A cylinder's floating coupler must push and pull a sliding carriage, yet lift out sideways for service. This piece joins the two.

- Carriage: a plate 14 mm thick with a T-slot through it. From the slot's floor: a chamber 7.1 mm deep and 25.2 mm high, then an opening 15 mm high out to the plate's edge, 14 mm from the floor.
- Keeper: an M4 screw enters the chamber from above, 3.5 mm from the floor. Its tip stops 8.5 mm from the centre line, at mid-thickness.
- Coupler: stud M10 × 1.25 with 13 mm of thread, held by a 5 mm hexagon key in its tip while it is tightened.
- Force: 402 N pushing, 346 N pulling.
- It must float a little across the pull.

Pushing loads the slot's floor. Pulling loads two small shoulders, and they decide the shape. The head is 22 mm high and 7 mm deep, which leaves 0.1 mm of end play. The neck is 14 mm in a 15 mm opening, so it can float.

After the corner radii each shoulder bears over 2.5 mm. The keeper's groove takes 5.5 mm out of the 14 mm thickness, so about 40 mm² remain, or 9 MPa at 346 N.

An M10 thread in a 14 mm neck leaves only 2 mm of wall, so I mill it from C45 and nickel plate it against rubbing. The tapping hole goes right through, so the hexagon key reaches the stud from the far side. At 17 mm long the fitting stands 3 mm out of the plate, clear for the coupler. Both edges carry the keeper's groove, so it cannot be put in the wrong way up.

The model, in CadQuery:

```python
"""Tee fitting."""

import cadquery as cq

LEAD_IN = 0.4
RAIL_SEAT = 2
RUNNER_H = 33
ROD_THREAD = 10
ROD_PITCH = 1.25
CYL_OFFSET = 38
STUD_PROUD = 16
STUD_NECK_L = 3
CARRIAGE_BACK = RAIL_SEAT - RUNNER_H
CARRIAGE_T = 2 * (CYL_OFFSET + CARRIAGE_BACK)
TEE_HEAD_L = 7
TEE_HEAD_H = 22
TEE_L = 17
TEE_NECK = 14
TEE_R = 0.5
TEE_TAP = STUD_PROUD - STUD_NECK_L
KEEPER_GROOVE_W = 5.5
KEEPER_GROOVE_DEPTH = 3.5


def tap_drill(d, pitch):
    return round(d - pitch + 0.01, 1)


middle = cq.Workplane("XY", origin=(0, 0, -CARRIAGE_T / 2))
neck = middle.box(TEE_L, TEE_NECK, CARRIAGE_T, centered=(False, True, True))
piece = (
    middle.box(TEE_HEAD_L, TEE_HEAD_H, CARRIAGE_T, centered=(False, True, True))
    .union(neck)
    .edges("|Z and (not >X)")
    .fillet(TEE_R)
)

piece = (
    piece.faces(">X")
    .workplane(centerOption="CenterOfBoundBox")
    .hole(tap_drill(ROD_THREAD, ROD_PITCH))
    .faces(">X")
    .workplane(centerOption="CenterOfBoundBox")
    .hole(ROD_THREAD, TEE_TAP)
    .faces(">X")
    .edges("%CIRCLE")
    .chamfer(LEAD_IN)
)

grooves = middle.pushPoints(
    [(TEE_L / 2, side * (TEE_HEAD_H - KEEPER_GROOVE_DEPTH) / 2) for side in (-1, 1)]  # it goes in either way up
).box(TEE_L, KEEPER_GROOVE_DEPTH, KEEPER_GROOVE_W)

result = piece.cut(grooves)
```
